A sprung arm keeps a mower's V-belt tight, and this part is the arm's pivot. The arm is an 8 mm steel plate that can be cut and welded to suit. From its underside upward, a fixed 12 mm pin offers a shoulder at 0 and a circlip at 30.3 mm, and a bronze bush, 16 mm outside and 30 long, runs on it. Belt and spring both pull about 20 mm above the underside, with at most 400 N together. The belt's inner face passes 28 mm from the pin's axis when the belt is new, and 18 mm when it has stretched and the arm is at the end of its travel. Dust and chaff get in under the cover. Yearly need: ten.

The plate alone would grip the bush over 8 mm, with the pull 12 mm above it, and the arm would tilt. A boss as long as the bush, 30 mm, puts that pull inside its length. The bush then sees 400 / (12 × 30) = 1.1 MPa.

The boss is turned from S235 bar, because it has to weld to the plate. At 25 mm outside it keeps a 4.5 mm wall round the 16 mm seat and still clears a new belt by 15 mm and a fully stretched one by 5 mm. Welding pulls the bore out of round, so the seat is first bored to 15.7 mm, reamed afterwards to the 16 mm drawn, and the bush pressed in last. Small chamfers at both ends lead the bush in.

The part in CadQuery (millimetres):

```python
"""Tensioner boss."""

import cadquery as cq

BUSH_D = 16
LEG = 30

result = (
    cq.Workplane("XY")
    .circle(25 / 2)
    .circle(BUSH_D / 2)
    .extrude(LEG)
    # a lead-in chamfer on each open corner
    .faces("<Z or >Z")
    .edges()
    .chamfer(0.5)
)
```
